The second drawer of a tool cabinet needs its visible face. z is measured down from the top of its space.

- Space: 522 mm between the posts and 80 mm high, with other drawers' faces above and below. The one above ends 2 mm above this space, the one below begins at z 80. None may rub.
- Behind it a box of 1 mm steel sheet, 496.6 mm wide, is welded on. Its sides run from z 12 to 54 and its floor lies at z 54.
- A handle profile, 468 mm long and 24 mm high, plus a 13 mm cap at each end, sits on the outside from z 34 to 58. It has M3 threads at the middle and 200 mm to either side, at z 48.
- A label strip, 518 × 8 mm, is glued along the top.
- The drawer holds 10 kg. Hands touch the edges daily.
- 10 a year, coated after welding.

Box and handle profile stiffen this face from both sides, so a flat sheet without folds is enough. I take 1.5 mm steel, laser cut: it welds to the 1 mm box without burning through as easily as thinner sheet would.

The size is 518 × 78 mm. That leaves 2 mm beside each post and 2 mm to the neighbouring drawer, and the label strip ends level with the edges.

Three 3.4 mm holes at z 48 take M3 screws from inside, so the outside shows none. Their heads, under 6 mm across, clear the box's floor by about 2 mm.

Because hands meet the edges, they are broken by 0.3 mm with a brush before coating, which also helps the powder to cover them. The corners have a 1 mm radius.

CAD program (build123d, mm):

```python
"""Drawer front 80, lying on its inner face: y = 0 is the top of its space, and the brief's z runs along -y."""

from build123d import *

CLEAR = {3: 3.4, 4: 4.5, 5: 5.5, 6: 6.6, 8: 9, 10: 11}
EDGE_BREAK = 0.3  # on cut edges that a hand meets
CABINET_W = 604
POST = 40
SKIN = 1
POST_X = CABINET_W / 2 - SKIN - POST / 2
OPENING = POST_X - POST / 2
DRAWERS = [(60, 13), (80, 34), (100, 22), (200, 41), (200, 41)]  # height of the drawer's space, pull below its top
DRAWER_GAP = 2
FRONT_T = 1.5
PULL_SCREWS = (-200, 0, 200)
PULL_SCREW_Z = -14
UP = (0, 0, 1)
RIGHT = (1, 0, 0)
BACK = (0, 1, 0)
CUT = Mode.SUBTRACT


def both(half, middle=0):
    return middle - half, middle + half


def facing(point, way):
    return Location(Plane(point, z_dir=way))


def rods(points, way, d, length, mode=Mode.ADD):
    with Locations(*[facing(p, way) for p in points]):
        Cylinder(d / 2, length, align=(Align.CENTER, Align.CENTER, Align.MIN), mode=mode)


def drill(points, way, d, depth):
    rods(points, way, d, depth, CUT)


def oblong(a, b, r=0):
    return [(a[0], b[0], r), (a[1], b[0], r), (a[1], b[1], r), (a[0], b[1], r)]


def outline(plane, corners):
    """A sketch through corners (a, b) or (a, b, radius)."""
    with BuildSketch(plane, mode=Mode.PRIVATE) as sketch:
        with BuildLine():
            Polyline(*[c[:2] for c in corners], close=True)
        make_face()
        for corner in corners:
            if len(corner) > 2 and corner[2]:
                fillet(sketch.vertices().sort_by_distance((*corner[:2], 0))[0], corner[2])
    return sketch.sketch


def square_to(axis, at):
    return {"X": Plane.YZ.offset(at), "Y": Plane.XZ.offset(-at), "Z": Plane.XY.offset(at)}[axis]


def prism(axis, corners, span, mode=Mode.ADD):
    way = {"X": RIGHT, "Y": BACK, "Z": UP}[axis]
    extrude(outline(square_to(axis, min(span)), corners), abs(span[1] - span[0]), dir=way, mode=mode)


def rim_edges(faces):
    edges = [edge for face in faces for edge in face.edges()]
    return [edge for edge in edges if sum(edge.is_same(other) for other in edges) == 1]


def break_edges(sheet, t, size):
    """Breaks the cut edges of a sheet t thick; size 0 leaves them as they come off the laser."""
    if size:
        chamfer(rim_edges(face for face in sheet.faces() if any(abs(edge.length - t) < 1e-4 for edge in face.edges())), size)


def drawer_front(height, drop, edge):
    with BuildPart() as front:
        prism("Z", oblong(both(OPENING - DRAWER_GAP), (DRAWER_GAP - height, 0), 1), (0, FRONT_T))
        break_edges(front, FRONT_T, edge)
        drill([(x, PULL_SCREW_Z - drop, 0) for x in PULL_SCREWS], UP, CLEAR[3], FRONT_T)
    return front.part


edge = EDGE_BREAK

result = drawer_front(*DRAWERS[1], edge)
```
